A round clock case, 100 mm across, turns about a vertical axis between the two ends of this arm. From the case's centre, bushes on that axis end 52.4 mm above and below, and 4 mm pins run on from them to collars at 62.8 mm. Below the case, a nylon saddle 0.7 mm thick lies between bush and arm, and a spring of 6.2 mm diameter around the pin pushes up on the arm 55.1 mm below centre, with 15 N. An 8 mm stem, its axis 11 mm to one side of the pivot axis, carries the arm from beneath. Both free ends get a ball knob. The arm must stand 50 N pressed down up to 45 mm from the stem's axis. It shows, in satin pewter colour; 20,000 a year.

The 10.4 mm between bush and collar takes a 9 mm round section with 0.7 mm on either side. A 1 mm wall keeps the weight up high to about 48 g. Mild steel tube bends cleanly, can be brazed to the stem and takes nickel.

One half-circle bend of 57.6 mm radius carries the tube round the case. A 31.5 mm straight leg follows at each end, so the pivot holes lie on straight tube, 6.5 mm past the bend. They are drilled after bending, 4.1 mm for the 4 mm pins.

A pocket, 6.5 mm across and 7 mm deep, enters the lower leg from below. Its floor cuts two flat ledges in the tube's inner wall, on which the spring seats. This is the weakest section: 50 N at a lever of 34 mm over 11 mm³ gives 155 MPa, below the yield of 235 MPa. The bend itself sees 108 MPa.

The part in CadQuery (millimetres):

```python
"""Arm. The origin is the bend's centre, level with the case's centre; Z is up, and the legs run toward +X.

The pivot axis lies at X = 6.5. PIVOT_X and BEND_X are measured from the stem's axis, which lies at X = -4.5.
"""

import cadquery as cq

PIVOT_X = 11
CASE_R = 50
SPACER_H = 2.4
FLOAT = 0.7
ARM_HOLE = 4.1
POCKET_D, POCKET_DEPTH = 6.5, 7  # for the spring, in the lower leg's underside
TUBE_D = 9
BEND_X = 4.5
LEG_L = 31.5
TUBE_WALL = 1
ARM_R = CASE_R + SPACER_H + FLOAT + TUBE_D / 2

path = (
    cq.Workplane("XZ")
    .moveTo(LEG_L, -ARM_R)
    .lineTo(0, -ARM_R)
    .threePointArc((-ARM_R, 0), (0, ARM_R))
    .lineTo(LEG_L, ARM_R)
)
arm = (
    cq.Workplane("YZ", origin=(LEG_L, 0, -ARM_R))
    .circle(TUBE_D / 2)
    .circle(TUBE_D / 2 - TUBE_WALL)
    .sweep(path)
)

hole = (
    cq.Workplane("XY", origin=(PIVOT_X - BEND_X, 0, 0))
    .circle(ARM_HOLE / 2)
    .extrude(ARM_R + TUBE_D, both=True)
)
pocket = (
    cq.Workplane("XY", origin=(PIVOT_X - BEND_X, 0, -ARM_R - TUBE_D / 2))
    .circle(POCKET_D / 2)
    .extrude(POCKET_DEPTH)
)

result = arm.cut(hole).cut(pocket)
```
